A PFA tube, 25.4 × 22.2 mm, has to be held and sealed in a PTFE port. This piece is pressed into the tube's end, and both go into the port together. Heights are from the port's floor.

- Port: 30.6 across, opening at 20° a side from height 10 to 32.8 across at 13.
- Floor: annular groove, mean diameter 26.3, 1.5 wide, 4 deep. Between it and the 22.2 bore is a wall with a 45° bevel, 0.9 high.
- Nut: a cone at 38° to the axis, 31.2 across at height 16 when fully down; the joint is made 0.3 mm earlier. It pushes with up to 1,000 N.
- Stretched over the piece, the tube's wall is about 1.4 mm.
- The seal must survive the nut relaxing at 50 °C.
- Clear bore at least 20 mm; 0.5 MPa; ultrapure water and dilute chemicals.
- 5,000 a year.

The nut will relax, so the main seal can't depend on it. A tongue 1.7 mm thick goes into the 1.5 groove and seals on both walls by its own interference. Its tip is 1.1, so it finds the groove, and at 3.5 long it stays off the bottom. Beside the bore a conical lip meets the bevel 0.1 early, as a second seal. The 30.4 collar then lands on the floor and takes the thrust.

To grip the tube and seal against it without narrowing the bore, a 29.6 bulge stretches it by a third. The front slope follows the port's 20°. The rear slope is 40°, against the nut's 38°, so the gap opens from 1.2 over the thick bulge to about 1.35 at the thin tip. The tube is stretched less there and its wall is nearly 1.6, so the pinch is about 0.2 at both ends; with equal slopes it would be hardest on the tip.

PFA suits the media and can be injection moulded. Draft from both ends brings the bore down to 22.0 in the middle. The tip is 23.4 across, so the tube's mouth must be opened slightly before pressing.

The model, in build123d:

```python
"""Sleeve."""

from math import radians, tan
from build123d import *

DRAFT = 0.6
SLOPE = tan(radians(DRAFT))
TUBE_ID = 22.2
GROOVE_D = 26.3
BEVEL = 0.9
TONGUE_T, TONGUE_TIP, TONGUE_H, TONGUE_LEAD = 1.7, 1.1, 3.5, 0.35  # 0.2 thicker than the groove is wide
LIP_LAND, LIP_BITE = 0.2, 0.1  # the lip's tip meets the bevel first, next to the bore
SLEEVE_COLLAR_D, SLEEVE_COLLAR_H, STEM_D = 30.4, 4, 27.2
BULGE_D, BULGE_Z, FRONT_RAMP = 29.6, 12.1, 20  # leaves 1.2 in the port's mouth for the stretched tube's 1.4
CREST_Z, CREST_R, REAR_RAMP = 15.4, 1, 40  # and 1.2 under the nut's cone when the joint is made
TIP_CHAMFER, TIP_LAND = 0.3, 0.3
RAMP = tan(radians(FRONT_RAMP))
SLEEVE_H = CREST_Z + ((BULGE_D - TUBE_ID) / 2 - TIP_CHAMFER - TIP_LAND) / tan(radians(REAR_RAMP))

bore, inner, outer = TUBE_ID / 2, (GROOVE_D - TONGUE_T) / 2, (GROOVE_D + TONGUE_T) / 2
lip, crest = LIP_LAND - BEVEL - LIP_BITE, (BULGE_D / 2 - (CREST_Z - BULGE_Z) * SLOPE, CREST_Z)
with BuildPart() as sleeve:
    with BuildSketch(Plane.XZ) as section:
        Polygon((bore, lip), (bore + LIP_LAND, lip), (bore + BEVEL, 0), (inner, 0),  # lip
                (inner + (TONGUE_H - TONGUE_LEAD) * SLOPE, TONGUE_LEAD - TONGUE_H),
                ((GROOVE_D - TONGUE_TIP) / 2, -TONGUE_H), ((GROOVE_D + TONGUE_TIP) / 2, -TONGUE_H),  # tongue
                (outer, TONGUE_LEAD - TONGUE_H),
                (outer, 0), (SLEEVE_COLLAR_D / 2, 0), (SLEEVE_COLLAR_D / 2, SLEEVE_COLLAR_H),  # collar
                (STEM_D / 2, SLEEVE_COLLAR_H), (STEM_D / 2, BULGE_Z - (BULGE_D - STEM_D) / 2 / RAMP),
                (BULGE_D / 2, BULGE_Z), crest, (bore + TIP_CHAMFER + TIP_LAND, SLEEVE_H),  # bulge
                (bore + TIP_CHAMFER, SLEEVE_H), (bore, SLEEVE_H - 2 * TIP_CHAMFER),
                (bore - SLEEVE_H / 2 * SLOPE, SLEEVE_H / 2), align=None)
        fillet(section.vertices().sort_by_distance(crest)[0], CREST_R)
    revolve(axis=Axis.Z)

result = sleeve.part
```
